It joins a splayed landing leg to the hub of a 25 kg drone. Datum: the hub's centre, on the inner face of the floor plate; x outward, z up.

- Floor and roof plates, 2.5 mm thick and 68 mm apart, end at x = 110. Each offers two M4 screws at x = 96, y = ±10, and two 4 mm dowels at x = 90.5 and 101.5, y = 0.
- Leg: 28 mm tube, leaning 19° inward at the top. It ends at x = 132, z = 37. A bolt in a 6 mm sleeve, 34 mm long, crosses it along y at x = 137, z = 22.
- A cover wall at x = 108 to 110 has an opening 34.6 mm wide and 52 mm high.
- An antenna bracket wraps the outer end: 34 mm wide, corner radius 12 mm. Its foot stands on the mount's sloping top, from 9 mm inboard of the leg's axis to 5 mm outboard.
- Landing: 490 N upward at the skid, x = 272, anywhere within 250 mm fore and aft.
- Outdoor use; 200 a year.

The landing force acts 176 mm outboard of the screws, so it tips the mount with 490 × 0.176 = 86 N m. Standing the mount between both plates turns that into a pair of 1,270 N forces, 68 mm apart. A landing on the skid's tip adds 490 × 0.25/0.068 = 1,800 N fore and aft. Two dowels at each plate share both, about 1,100 N each.

The piece is one block of 6061, 34 mm wide like the leg's sleeve and narrow enough for the cover's opening. Its side view, with the 19° lean, is milled from flat bar, then the leg's socket from below.

That socket is 28.2 mm wide and 35 mm deep, for bonding with the bolt as a second hold. It leaves 2.9 mm of wall at the sides. The foot between the plates is 20 mm deep, with a 10 x 32 mm window through its middle, clear of the threads and dowels. The outer corners have the bracket's 12 mm radius.

The inner corner of the mount's top lies 14 mm inboard of the leg's axis, so that the bracket's foot sits flat: the corner's 6.5 mm fillet starts at 9.6 mm, 0.6 mm clear of the foot. With the corner at 10 mm, the fillet would run 2.5 mm under the foot and stand up to 0.5 mm into it.

The part in build123d (millimetres):

```python
"""Leg mount, drawn in line with the leg: the origin is on the skid's axis, at x = 272, z = -370 from the brief's datum, and z runs up the leg, 19° off upright.
The hub's heights, such as FLOOR_Z, count from the ground, 386 below that datum."""

import math
from build123d import *

PITCH = {2: 0.4, 2.5: 0.45, 3: 0.5, 4: 0.7, 5: 0.8, 6: 1.0}  # ISO 261 coarse
LEAD_IN = 0.5
BOND = 0.2  # play of a bonded tube in its socket
CRUSH_D = 6
CRUSH_L = 34
CROSS_HOLE = CRUSH_D + 0.2
HUB_T = 2.5
FLOOR_Z, HUB_GAP, HUB_HALF = 386, 68, 110
CEILING_Z = FLOOR_Z + HUB_GAP
MID_Z = FLOOR_Z + HUB_GAP / 2
DOWEL_D, DOWEL_L = 4, 8  # ISO 2338 m6
PIN_GRIP, REAM_STOCK = 0.02, 0.2
DOWEL_SEAT = DOWEL_L - HUB_T
SCREW_DEPTH = 9  # thread for the plate screws
SKID_X = 272
SKID_Z = 16
SPLAY = 19
LEG_D = 28
LEG_HEAD = 430
MOUNT_W, MOUNT_X, MOUNT_SCREW, MOUNT_R = CRUSH_L, (86, 106), (96, 10), 12
BOSS_FOOT, BOSS_TOP, MOUNT_BOLT, NOTCH_Z = 395, 436, 415, 438
MOUNT_WINDOW, MOUNT_DOWEL = (10, 32), 5.5
DOWN = (Align.CENTER, Align.CENTER, Align.MAX)
FLIP = Rot(180, 0, 0)
TO_Y = Rot(-90, 0, 0)
TO_MINUS_Y = Rot(90, 0, 0)
LEG = Pos(SKID_X, 0, SKID_Z) * Rot(0, -SPLAY, 0)
UPRIGHT = LEG.inverse()  # the hub, as a leg sees it


def side_view(frame, x, z):
    place = (frame * Pos(x, 0, z)).position
    return place.X, place.Z


def outline(points, plane=Plane.XZ, radius=0):
    """A closed polygon, as the sketch of an extrusion."""
    with BuildSketch(plane) as sketch:
        with BuildLine():
            Polyline(*points, close=True)
        make_face()
        if radius:
            fillet(sketch.vertices(), radius)
    return sketch.sketch


def tapped(size, depth):
    """A blind tapped hole, drilled two and a half pitches deeper than its thread."""
    Cylinder(size / 2, depth, align=DOWN, mode=Mode.SUBTRACT)
    Cylinder((size - PITCH[size]) / 2, depth + 2.5 * PITCH[size], align=DOWN, mode=Mode.SUBTRACT)


def drilled(d, depth):
    Cylinder(d / 2, depth, align=DOWN, mode=Mode.SUBTRACT)


def lead_in(d, size=LEAD_IN, angle=45):
    Cone(d / 2, d / 2 + size, size / math.tan(math.radians(angle)), align=DOWN, mode=Mode.SUBTRACT)


def reamed(d, depth):
    """A blind seat for a pressed pin; the reamer stops short, and leaves the pin a shoulder."""
    drilled(d - PIN_GRIP, depth)
    drilled(d - REAM_STOCK, depth + 1.5)


MOUNT_DOWELS = [MOUNT_SCREW[0] - MOUNT_DOWEL, MOUNT_SCREW[0] + MOUNT_DOWEL]
FACES = ((CEILING_Z, Rot()), (FLOOR_Z, FLIP))  # where the mount meets the plates
MOUNT_SEATS = [UPRIGHT * Pos(MOUNT_SCREW[0], y, z) * way for y in (-MOUNT_SCREW[1], MOUNT_SCREW[1]) for z, way in FACES]
MOUNT_DOWEL_SEATS = [UPRIGHT * Pos(x, 0, z) * way for x in MOUNT_DOWELS for z, way in FACES]

half = MOUNT_W / 2
inner, outer = MOUNT_X
foot = [side_view(UPRIGHT, x, z) for x, z in ((outer, NOTCH_Z - 2), (outer, CEILING_Z), (inner, CEILING_Z), (inner, FLOOR_Z), (HUB_HALF + 6, FLOOR_Z))]
with BuildPart() as mount:
    extrude(outline([(-half, BOSS_FOOT), (half, BOSS_FOOT), (half, BOSS_TOP), (-14, BOSS_TOP), *foot]), amount=half, both=True)  # at -14 the corner's fillet clears the bracket's foot, which ends at -9
    across = mount.edges().filter_by(Axis.Y)
    fillet([across.sort_by_distance((x, 0, z))[0] for x, z in ((-14, BOSS_TOP), foot[0], foot[-1])], 6.5)
    fillet(mount.edges().filter_by(Axis.Z).group_by(Axis.X)[-1], MOUNT_R)
    with BuildSketch(Plane(UPRIGHT * Pos(MOUNT_SCREW[0], 0, MID_Z) * TO_MINUS_Y)):
        SlotOverall(MOUNT_WINDOW[1], MOUNT_WINDOW[0], rotation=90)
    extrude(amount=half, both=True, mode=Mode.SUBTRACT)
    with Locations(Pos(0, 0, BOSS_FOOT) * FLIP):
        drilled(LEG_D + BOND, LEG_HEAD - BOSS_FOOT)
        lead_in(LEG_D + BOND)
    with Locations(Pos(0, half, MOUNT_BOLT) * TO_Y):
        drilled(CROSS_HOLE, MOUNT_W)
    with Locations(*MOUNT_SEATS):
        tapped(4, SCREW_DEPTH)
    with Locations(*MOUNT_DOWEL_SEATS):
        reamed(DOWEL_D, DOWEL_SEAT)

result = mount.part
```
